Cables cross a robot's elbow through the middle of a greased gearbox. A pipe fixed to the upper arm must keep grease and cables apart. Lengths count from its seat on the arm.

- Arm: a 50 mm H7 bore, an O-ring round its mouth reaching 55.6 mm across, and four M6 threads on a 70 mm circle.
- Lip seal for a 50 mm shaft, in the elbow, from 126 to 134 mm. The pipe is pushed through it last, from the arm's side; the elbow then turns through 440° at up to 180°/s.
- Rotating parts round the pipe have bores of 54 mm and more.
- A plastic liner, 42.1 mm outside, is pressed into each end.
- Other fittings on the arm leave 100 mm across for whatever sits on the seat.
- 1,000 are needed yearly.

The lip seal sets the material: its running surface has to be hard and smooth. I use C45, turned from hollow bar, with the seal's land induction hardened and the outside ground.

The pipe is 49.96 mm outside, which slides into the arm's bore and leaves 2 mm to the nearest rotating part. Its 42 mm bore grips the liners by 0.1 mm and leaves a 4 mm wall. It reaches 139 mm from the seat. The last 3 mm taper to 47.5 mm, so the seal's lip rides up without folding, and the full diameter continues 2 mm past the seal.

A flange, 86 mm across and 6 mm thick, squeezes the O-ring. Four 6.6 mm holes on the 70 mm circle lie outside the ring, so the screws need no seals of their own.

The part in CadQuery (millimetres):

```python
"""J3 cable pipe."""

import cadquery as cq

SLIP = 0.04  # a pilot or a hub's seat is this much under its bore
BREAK = 0.5  # chamfer on turned edges and at the mouths of seats

SEAL_J3 = (50, 72, 8)
PIPE_FLANGE = 6

d, flange, length = SEAL_J3[0], 86, 139
bore = d - 8
clear = 6.6  # ISO 273 clearance hole for M6

# half section, as (r, z)
profile = [
    (bore / 2 + BREAK, -PIPE_FLANGE),
    (flange / 2 - BREAK, -PIPE_FLANGE),
    (flange / 2, -PIPE_FLANGE + BREAK),
    (flange / 2, -BREAK),
    (flange / 2 - BREAK, 0),
    ((d - SLIP) / 2, 0),
    ((d - SLIP) / 2, length - 3),
    ((d - 2.5) / 2, length),
    (bore / 2 + BREAK, length),
    (bore / 2, length - BREAK),
    (bore / 2, -PIPE_FLANGE + BREAK),
]

pipe = cq.Workplane("XZ").polyline(profile).close().revolve(360, (0, 0), (0, 1))

# the bolt circle straddles the X axis
holes = (
    cq.Workplane("XY", origin=(0, 0, -PIPE_FLANGE))
    .polarArray(70 / 2, 45, 360, 4)
    .circle(clear / 2)
    .extrude(PIPE_FLANGE)
)

result = pipe.cut(holes)
```
